This part carries the magnets of a servo rotor and leads their flux from pole to pole. It turns at up to 7,800 rpm, and peak torque is 1.6 N m.

The shaft is stainless steel with a plain seat, 16.029 to 16.040 across, with no keyway. Eight magnets are bonded on, each 10 wide, 26 long and 3 thick at the middle, with a flat back. Over their crowns the rotor must measure 31.6. A brass ring sits on the same seat at each end, 26 mm apart. At full speed each magnet pulls outward with about 45 N; glass tape binds them afterwards. The rotor can reach about 100 °C. One per motor, 600 a year.

Flat-backed magnets need flats, so the outside is an octagon, 25.6 across: 31.6 less two magnets of 3 mm. Each flat is 10.6 wide and leaves 0.3 beside the magnet for adhesive. The flats are milled on a slug of free-cutting low-carbon steel, which conducts flux and machines fast; it is then bored and parted off.

With no keyway, the bore must grip. At 16 H7 it is 0.011 to 0.040 tight. The least of that gives about 43 MPa, and 43 × π × 16 × 25 × 0.1 × 8 mm is 43 N m. Even if roughness and heat took two thirds, far more than 1.6 N m remains.

The wall is 4.8 at the flats. Half of each magnet's flux, 5 mm wide, turns through it, so the steel stays below saturation. The length is 26, like the magnets. Chamfers of 0.5 guide the yoke onto its seat.

The part in CadQuery (millimetres):

```python
"""Rotor yoke."""

import math

import cadquery as cq

LEAD_IN = 0.5
LAMINATIONS = 52
LAMINATION_T = 0.5
STACK_L = LAMINATIONS * LAMINATION_T
POLES = 8
YOKE_FLATS = 25.6
YOKE_BORE_D = 16

yoke = (
    cq.Workplane("XY")
    .polygon(POLES, YOKE_FLATS / math.cos(math.pi / POLES))
    .circle(YOKE_BORE_D / 2)
    .extrude(STACK_L)
    .edges("%CIRCLE")
    .chamfer(LEAD_IN)
    .rotate((0, 0, 0), (0, 0, 1), 180 / POLES)
)

result = yoke
```
